We drive a robot's wrist by a toothed belt, and the motor must be movable to fit and tighten it. This part carries the motor.

Origin: the motor shaft in its nominal place; u points away from the driven pulley, v across. The forearm's wall is flat there, with an opening from u = −28 to 34 and v = ±25, and M4 threads at u = ±20, v = ±32. The recess round it is 81 mm high.

The motor hangs behind, inside the opening. It has a pilot of 30 mm, 2.5 high, and two M4 screws on a 46 mm circle, on one diagonal; they come from the motor's side.

The belt needs 2 mm of travel outward to tension it, and 6 inward to lift it over the pulleys' flanges. At peak the drive pulls with 84 N. Dry, under a cover. 300 a year.

The motor's screws arrive from behind, so the plate itself must hold their threads. In 4 mm of mild steel an M4 has nearly six turns; soft aluminium would strip sooner when the motor is changed.

The plate is 62 × 76 mm. Above and below the opening it rests on strips 13 mm high, where the four clamping screws sit.

Travel comes from four slots, 4.5 wide and 12.5 long. Their middles are set 2 mm outward from the threads, which turns 8 mm of travel into 2 outward and 6 inward. Friction then holds the setting: four M4 screws at a modest 3 kN each resist 4 × 3,000 × 0.15 = 1,800 N, far above the belt's pull.

A 30.3 mm hole locates the pilot. Outline, hole and slots are laser-cut, and two threads are tapped. Zinc is enough under a cover.

CAD program (build123d, mm):

```python
"""Bend motor plate."""

import math
from collections import namedtuple
from build123d import *

X = Vector(1, 0, 0)
Y = Vector(0, 1, 0)
FLOOR = Location()
Thread = namedtuple("Thread", "pitch clear head key counterbore")
METRIC = {3: Thread(0.5, 3.4, 5.5, 2.5, 6), 4: Thread(0.7, 4.5, 7, 3, 8), 5: Thread(0.8, 5.5, 8.5, 4, 9.5), 6: Thread(1, 6.6, 10, 5, 11),
          8: Thread(1.25, 9, 13, 6, 14), 10: Thread(1.5, 11, 16, 8, 17), 12: Thread(1.75, 13.5, 18, 10, 20)}
Servo = namedtuple("Servo", "square flange pilot spigot circle screw screws shaft reach key stator body cap_d cap")
SERVO_100 = Servo(40, 5, 30, 2.5, 46, 4, 2, 8, 24, 3, 56, 76, 36, 14)
Ring = namedtuple("Ring", "bore outside width")
WASHERS = {5: Ring(5.3, 10, 0.6), 8: Ring(8.4, 16, 1.6), 10: Ring(10.5, 20, 2)}  # captive on their screws: serrated on the earth screws, else plain and of 300 HV
Belt = namedtuple("Belt", "driver driven width centres teeth")  # HTD 3M
BEND_BELT = Belt(24, 24, 6, 144, 120)
CHEEK_FLOOR = 53


def frame(at, way, x=None):
    """A place whose z points along way."""
    return Location(Plane(Vector(at), x_dir=x or (Y if abs(way.X) > 0.99 else X - way * way.X), z_dir=way))


def point(place, *at):
    return (place * Pos(*at)).position


def polar(r, angle):
    return r * math.cos(math.radians(angle)), r * math.sin(math.radians(angle))


def circle_of(count, d, start=0.0):
    return [polar(d / 2, start + k * 360 / count) for k in range(count)]


def box_corners(u0, u1, v0, v1, r=0):
    return [(u0, v0, r), (u1, v0, r), (u1, v1, r), (u0, v1, r)]


def joined(arcs):
    """The face inside arcs (start, middle, end) that straight lines join; a sharp corner has no middle."""
    edges = []
    for (start, middle, end), after in zip(arcs, arcs[1:] + arcs[:1]):
        if middle is not None:
            edges.append(Edge.make_three_point_arc(start, middle, end))
        if (after[0] - end).length > 1e-6:
            edges.append(Edge.make_line(end, after[0]))
    face = Face(Wire(edges))
    return face if face.normal_at().Z > 0 else joined([arc[::-1] for arc in arcs[::-1]])


def outline(corners):
    """A polygon of corners (u, v) or (u, v, radius)."""
    arcs = []
    for before, corner, after in zip(corners[-1:] + corners[:-1], corners, corners[1:] + corners[:1]):
        at, r = Vector(*corner[:2]), corner[2] if len(corner) > 2 else 0
        a, b = (Vector(*before[:2]) - at).normalized(), (Vector(*after[:2]) - at).normalized()
        half = math.radians(a.get_angle(b)) / 2
        arcs.append((at + a * r / math.tan(half), at + (a + b).normalized() * (r / math.sin(half) - r), at + b * r / math.tan(half)) if r else (at, None, at))
    return joined(arcs)


def rectangle(u0, u1, v0, v1, r=0):
    return outline(box_corners(u0, u1, v0, v1, r))


def disc(r, u=0, v=0):
    return Face(Wire.make_circle(r, Plane((u, v, 0))))


def wrapped(circles, inset=0):
    """The outline that runs anticlockwise round circles (u, v, radius), as a belt does."""
    wheels, normals = [(Vector(u, v), r - inset) for u, v, r in circles], []
    for (a, ra), (b, rb) in zip(wheels, wheels[1:] + wheels[:1]):
        normals.append(math.degrees(math.atan2(b.Y - a.Y, b.X - a.X) - math.acos((ra - rb) / (b - a).length)))
    arcs = []
    for (at, r), start, end in zip(wheels, normals[-1:] + normals, normals):
        turn = (end - start) % 360 - 360 * (r < 0)
        arcs.append(tuple(at + Vector(*polar(r, start + turn * share)) for share in (0, 0.5, 1)))
    return joined(arcs)


def spun(profile, place=FLOOR):
    """A profile of (radius, z) or (radius, z, corner radius), revolved about the z of a place."""
    return Solid.revolve(Plane.XZ * outline(profile), 360, Axis.Z).moved(place)


class Bolts(namedtuple("Bolts", "place points m length grip sunk head through washer", defaults=(0, "ISO4762", 0, False))):
    """A set of screws. The place lies where the threads begin, its z toward the heads. grip: what they clamp;
    sunk: depth of their counterbores; through: the wall that the threads pass, if they aren't blind; washer: a captive one counts to the grip."""

    def moved(self, place):
        return self._replace(place=place * self.place)

    def places(self, z=0):
        return [self.place * Pos(u, v, z) for u, v in self.points]

    def tap_depth(self):
        return self.through or math.ceil(self.length - self.grip + 1.5 * METRIC[self.m].pitch)

    def drill_depth(self):
        return self.tap_depth() + 2 * METRIC[self.m].pitch

    def tapped(self):
        r, core, tap, drill = self.m / 2, (self.m - METRIC[self.m].pitch) / 2, self.tap_depth(), self.drill_depth()
        end = [(r, -tap - 1), (0, -tap - 1)] if self.through else [(r, -tap), (core, -tap), (core, -drill), (0, -drill - core * math.tan(math.radians(20)))]
        return [spun([(0, 0.2), (r, 0.2), *end], place) for place in self.places()]

    def seat(self):
        """The diameter of the counterbores, and the height of their floors."""
        return (WASHERS[self.m].outside + 1, self.grip - WASHERS[self.m].width) if self.washer else (METRIC[self.m].counterbore, self.grip)

    def clear(self, under=1):
        r, (wide, floor), top = METRIC[self.m].clear / 2, self.seat(), self.grip + self.sunk + 0.5
        if self.head == "ISO10642":
            mouth = [(r, self.grip - 1.12 * self.m + r), (1.12 * self.m + 0.5, top)]
        else:
            mouth = [(r, floor), (wide / 2, floor), (wide / 2, top)] if self.sunk else [(r, top)]
        return [spun([(0, -under), (r, -under), *mouth, (0, top)], place) for place in self.places()]

    def threads(self):
        return [thread(self.m, place.position, point(place, 0, 0, -self.tap_depth())) for place in self.places()]


def slot(u, v, d, travel, along_v=False):
    du, dv = (0, travel / 2) if along_v else (travel / 2, 0)
    return wrapped([(u - du, v - dv, d / 2), (u + du, v + dv, d / 2)])


def thread(m, start, end, male=False, pitch=None):
    return {"male": male, "d": m, "pitch": pitch or METRIC[m].pitch, "from": list(start), "to": list(end)}


BEND_MOTOR = frame((-BEND_BELT.centres, -CHEEK_FLOOR, 0), -Y, -X)
PLATE_SHEET = 4


def motor_bolts(servo, place, length, through=0):
    return Bolts(place * Rot(180, 0, 0), circle_of(servo.screws, servo.circle, 45), servo.screw, length, servo.flange, through=through)


def grid(us, vs):
    return [(u, v) for u in us for v in vs]


BEND_MOTOR_BOLTS = motor_bolts(SERVO_100, BEND_MOTOR, 10, PLATE_SHEET)
BEND_PLATE_BOLTS = Bolts(BEND_MOTOR, grid((-20, 20), (-32, 32)), 4, 10, PLATE_SHEET, through=8)


def pierced(face, *holes):
    """An outline less other outlines and the clearance holes of sets of screws."""
    for hole in holes:
        face -= [disc(METRIC[hole.m].clear / 2, *at) for at in hole.points] if isinstance(hole, Bolts) else hole
    return face.face()


def bend_plate_face():
    """The slots give 2 to tension the belt, and 6 to lift it over the pulleys' flanges."""
    return pierced(rectangle(-29, 33, -38, 38, 4), disc(SERVO_100.pilot / 2 + 0.15), *[slot(u + 2, v, 4.5, 8) for u, v in BEND_PLATE_BOLTS.points])


face = bend_plate_face()
sheet = PLATE_SHEET
cuts = BEND_MOTOR_BOLTS.moved(BEND_MOTOR.inverse()).tapped()
plane = Plane.XY

with BuildPart() as piece:
    extrude(plane * face, amount=sheet, dir=plane.z_dir)
    if cuts:
        add(list(cuts), mode=Mode.SUBTRACT)

result = piece.part
```
